Heights are from the ball's centre.
- Turns a valve's ball from an actuator above, through 90°; 3,000 a year.
- Ball: slot 7 mm wide, floor at 12.5 mm; the sphere's top is at 17 mm.
- Body: 16 mm bore up to 20.5 mm, then a 12.2 mm hole to 24 mm. A 1 mm thrust washer lies under the step.
- Above: packing for a 12 mm stem from 24 mm, a loose pressure ring and disc springs up to 37 mm. An M12 x 1 nut from 37 to 41 mm loads them with 800 N. A 0.8 mm locking plate with a 9.2 mm square hole sits on the nut.
- Actuator: 9.05 mm square socket from 42.5 to 52.5 mm.
- Torque: up to 29 N m on a stuck ball.
- Line at 63 bar with water, solvents or weak acids; it must never blow the stem out.

Torque through the 9 mm square settles the material. An 8.95 mm square sees 29,000 / (0.208 x 8.95³) = 194 MPa in shear. Cold-drawn 316 bar with 380 MPa yield gives way near 219 MPa in shear, so soft bar won't do. The margin is small.

The stem is turned and then milled. It goes in from below: a 15.5 mm collar stays under the washer and can't pass the 12.2 mm hole. The collar's lower part is milled to a 6.9 mm tang, ending at 12.8 mm, just off the slot's floor.

The shank is 12 mm, threaded below the square. The square's corners are turned to 10.7 mm so that the nut passes over them. It runs from 41 to 49.8 mm, which puts 7.3 mm into the socket without touching its end. A 0.8 mm chamfer leads it in.

The model, in CadQuery:

```python
"""Stem."""

import cadquery as cq

PLAY = 0.05
TANG = 7
TANG_Z = 12.8
STEM_D = 12
STEM_TOP = 49.8
SQUARE, SQUARE_CORNERS, SQUARE_LEAD = 9, 10.7, 0.8  # ISO 5211 square drive; the stem nut passes over its corners
COLLAR_D = 15.5
COLLAR_Z = 17.4
THRUST_Z = 20.5
THRUST_T = 1
GLAND_TOP = 31.8
DISCS = 4
DISC_H = 1.3
NUT_Z = GLAND_TOP + DISCS * DISC_H
NUT_H = 4
DRIVE_Z = NUT_Z + NUT_H

STEM_OUTLINE = [(SQUARE_CORNERS / 2 - SQUARE_LEAD, STEM_TOP), (SQUARE_CORNERS / 2, STEM_TOP - SQUARE_LEAD), (SQUARE_CORNERS / 2, DRIVE_Z), (STEM_D / 2, DRIVE_Z - 0.65),
                (STEM_D / 2, THRUST_Z - THRUST_T), (COLLAR_D / 2, THRUST_Z - THRUST_T)]

stem = (
    cq.Workplane("XZ")
    .polyline([(0, STEM_TOP), *STEM_OUTLINE, (COLLAR_D / 2, TANG_Z), (0, TANG_Z)])
    .close()
    .revolve(360, (0, 0, 0), (0, 1, 0))
)

tang_y = (TANG - 2 * PLAY + COLLAR_D) / 2
tang_flats = (
    cq.Workplane("XY", origin=(0, 0, TANG_Z))
    .pushPoints([(0, -tang_y), (0, tang_y)])
    .rect(2 * COLLAR_D, COLLAR_D)
    .extrude(COLLAR_Z - TANG_Z)
)

square_flats = (
    cq.Workplane("XY", origin=(0, 0, DRIVE_Z))
    .rect(2 * COLLAR_D, 2 * COLLAR_D)
    .rect(SQUARE - PLAY, SQUARE - PLAY)
    .extrude(STEM_TOP - DRIVE_Z)
)

result = stem.cut(tang_flats).cut(square_flats)
```
